- Finger grip on the screw that locks a lamp's ball joint.
- It must be fixed for good on an M4 × 16 hexagon screw, whose head is 7 mm across flats and 2.8 mm high.
- Datum: the underside of the screw's head. With the joint locked, the housing's wall is 8 mm away toward the tip; wear may bring it 1.5 mm nearer.
- Fingers give about 0.2 N·m, without a tool.
- A disc swings close by. Keep the turning grip within 18.5 mm across, and no more than 4 mm past the datum toward the tip.
- Indoor use, touched every time the lamp is aimed.
- 200,000 needed a year.

Moulding ABS round the screw's head fixes it without glue or a second operation. The hexagon carries the torque. There is 3.7 mm of plastic above the head and 3.5 mm below it, so the knob can't pull off either way.

The round body is 11 mm across and leaves about 1.5 mm over the hexagon's corners. Two wings, 4 mm thick, bring the span to 18 mm. Their flats end 7.5 mm from the axis, where the rounded corners begin, so the fingers press about 15 mm apart. At 0.2 N·m each finger then presses with 0.2 / 0.015 = 13 N, which is comfortable.

Fillets of 4 mm join wings and body. The outer edges are rounded by 0.6 mm, and those toward the housing by 1.3 mm, where the disc passes closest. The sides have 0.6° of draft and widen toward the housing.

The part in FreeCAD (millimetres):

```python
"""Wing knob."""

import math

import FreeCAD as App
import Part
from FreeCAD import Vector

FINE_DRAFT = 0.6
LOCK_M = 4
LOCK_L = 16
KNOB_D = 11
KNOB_SPAN = 18
KNOB_WING = 4
KNOB_L = 10
KNOB_OVER = 6.5
KNOB_EDGE = 1.3
WING_CORNER = 1.5
WING_ROOT = 4


def make_lock_screw():
    hexagon = [
        Vector(
            3.5 / math.cos(math.pi / 6) * math.cos(i * math.pi / 3),
            3.5 / math.cos(math.pi / 6) * math.sin(i * math.pi / 3),
            0,
        )
        for i in range(6)
    ]
    head = Part.Face(Part.makePolygon(hexagon + hexagon[:1])).extrude(Vector(0, 0, 2.8))
    profile = Part.makePolygon([
        Vector(0, 0, 0),
        Vector(0, 0, -LOCK_L),
        Vector(LOCK_M / 2 - 0.45, 0, -LOCK_L),
        Vector(LOCK_M / 2, 0, 0.48 - LOCK_L),
        Vector(LOCK_M / 2, 0, 0),
        Vector(0, 0, 0),
    ])
    shank = Part.Face(profile).revolve(Vector(0, 0, 0), Vector(0, 0, 1), 360)
    return head.fuse(shank)


def make_plan(z, widen=0):
    # Plan: a round hub with two wings, blended at the roots
    r = KNOB_D / 2 + widen
    x, y = KNOB_SPAN / 2 + widen, KNOB_WING / 2 + widen
    corner, root = WING_CORNER + widen, WING_ROOT - widen
    xc, yc = x - corner, y - corner
    # The root arc meets the wing at (xr, y) and the hub at (xh, yh)
    xr = math.sqrt((r + root) ** 2 - (y + root) ** 2)
    xh = xr * r / (r + root)
    yh = (y + root) * r / (r + root)
    # Middles of the root arc and of the corner arc
    middle = math.atan2(y + root, xr) / 2 + 5 * math.pi / 4
    xrm = xr + root * math.cos(middle)
    yrm = y + root + root * math.sin(middle)
    xcm = xc + corner * math.sqrt(0.5)
    ycm = yc + corner * math.sqrt(0.5)

    edges = []
    # Each half runs from the hub around one wing
    for side in (1, -1):
        def point(px, py):
            return Vector(side * px, side * py, z)

        curves = [
            Part.Arc(point(xh, yh), point(0, r), point(-xh, yh)),
            Part.Arc(point(-xh, yh), point(-xrm, yrm), point(-xr, y)),
            Part.LineSegment(point(-xr, y), point(-xc, y)),
            Part.Arc(point(-xc, y), point(-xcm, ycm), point(-x, yc)),
            Part.LineSegment(point(-x, yc), point(-x, -yc)),
            Part.Arc(point(-x, -yc), point(-xcm, -ycm), point(-xc, -y)),
            Part.LineSegment(point(-xc, -y), point(-xr, -y)),
            Part.Arc(point(-xr, -y), point(-xrm, -yrm), point(-xh, -yh)),
        ]
        edges += [curve.toShape() for curve in curves]
    return Part.Wire(edges)


plan = make_plan(KNOB_OVER)

# The draft widens the knob towards its foot
draft = KNOB_L * math.tan(math.radians(FINE_DRAFT))
foot = make_plan(KNOB_OVER - KNOB_L, draft)

knob = Part.makeLoft([plan, foot], True)
top = max(knob.Faces, key=lambda face: face.CenterOfMass.z)
knob = knob.makeFillet(0.6, top.Edges)
bottom = min(knob.Faces, key=lambda face: face.CenterOfMass.z)
knob = knob.makeFillet(KNOB_EDGE, bottom.Edges)
knob = knob.cut(make_lock_screw())

result = knob
Part.show(result)
```
